In a nanopositioning stage a piezo stack of 5 × 5 × 30 mm pushes a lever, and this part holds the stack's foot back, so that the growth of the aluminium frame does not reach the stack. Take as datum the stack's axis and the plane where the part bears forward-to-back on a wedge: the foot lies 26.9 mm behind that plane, the head 3.1 mm in front, and the wedge is 8.3 mm wide, has a 6.3 mm gap in its middle and slopes 4° along its height. The pull is up to 325 N, and wires are soldered to both flanks of the stack, which is 5.3 mm wide over its electrodes. The pocket leaves 6.2 mm of width behind the wedge, 3.75 mm above the axis, 4 mm below it, 29.1 mm to the rear and 2.7 mm in front. 1,200 a year.

The length from wedge to foot must hardly change with temperature, so the part is Invar, milled from bar with its slot and shoulders wire-cut.

A base 2 mm thick carries the stack's foot. Two straps, one above and one below the stack, pull it forward and leave both flanks open for the wires. Each strap is 1 mm thick and 5.8 mm wide, so their tensile stress is 325 / (2 × 1 × 5.8) = 28 MPa.

At the front the straps join a head 8.3 mm wide and 2.5 mm long. Its two shoulders bear on the wedge and are cut in one plane at the same 4°, so they touch over their full height.

The stack passes through the head in an opening of 6.3 × 5.3 mm, with 0.5 mm clear of each electrode. Overall height is 7.3 mm, which fits under the pocket's roof.

CAD program (FreeCAD, mm):

```python
"""Stack yoke."""

import FreeCAD as App
import Part
from FreeCAD import Vector

CORNER = 1.3
ROOT_R = 0.2
SLOT = 0.5
SHOULDER_Y = 4.4
STACK_W = 5
FOOT_Y = -21.7
YOKE_W, YOKE_H, STRAP_T, YOKE_BASE = 5.8, 7.3, 1, 2
YOKE_HEAD_W, YOKE_HEAD_L, THROAT_W, THROAT_R = 8.3, 2.5, 6.3, 0.8
SHIM_T, TAPER_ANGLE = 0.8, 4  # thickness on the stack's axis; the slope locks itself
HEAD_Y = SHOULDER_Y + SHIM_T
THROAT_H = YOKE_H - 2 * STRAP_T
YOKE_L = HEAD_Y - FOOT_Y


def rectangle(x0, x1, y0, y1, r):
    """An outline is a list of corners (x, y, radius)."""
    return [(x0, y0, r), (x1, y0, r), (x1, y1, r), (x0, y1, r)]


def mirrored(corners):
    return [(-x, y, r) for x, y, r in reversed(corners)]


def pair(corners):
    return [corners, mirrored(corners)]


def whole(half):
    return half + mirrored(half)


YOKE_FLANKS = pair(rectangle(YOKE_W / 2, YOKE_HEAD_W / 2 + SLOT, -YOKE_HEAD_L - CORNER, 0, ROOT_R))
YOKE_PLAN = whole([(YOKE_W / 2, -YOKE_L - YOKE_BASE, CORNER), (YOKE_W / 2, SLOT - YOKE_HEAD_L, 0), (YOKE_HEAD_W / 2, -SLOT, 0), (YOKE_HEAD_W / 2, YOKE_HEAD_L, 0)])
YOKE_SLOT = rectangle(-YOKE_L, -SHIM_T, -THROAT_H / 2, THROAT_H / 2, (THROAT_H - STACK_W) / 2)
YOKE_THROAT = rectangle(-THROAT_W / 2, THROAT_W / 2, -THROAT_H / 2, THROAT_H / 2, THROAT_R)


def prism(corners, z0, z1):
    points = [Vector(x, y, z0) for x, y, _ in corners]
    solid = Part.Face(Part.makePolygon(points + points[:1])).extrude(Vector(0, 0, z1 - z0))
    for x, y, r in corners:
        if r:
            middle = Vector(x, y, (z0 + z1) / 2)
            solid = solid.makeFillet(r, [e for e in solid.Edges if e.CenterOfMass.distanceToPoint(middle) < 1e-5])
    return solid


yoke = prism(YOKE_PLAN, -YOKE_H / 2, YOKE_H / 2)
for flank in YOKE_FLANKS:
    yoke = yoke.cut(prism(flank, -YOKE_H, YOKE_H).rotated(Vector(0, 0, 0), Vector(1, 0, 0), TAPER_ANGLE))
# the slot's outline lies in the YZ plane: x turns to y, y to z, z to x
yoke = yoke.cut(prism(YOKE_SLOT, -YOKE_W, YOKE_W).rotated(Vector(0, 0, 0), Vector(1, 1, 1), 120))
yoke = yoke.removeSplitter()
yoke = yoke.cut(prism(YOKE_THROAT, -YOKE_HEAD_L, YOKE_HEAD_L).rotated(Vector(0, 0, 0), Vector(1, 0, 0), 90))

result = yoke.removeSplitter()
Part.show(result)
```
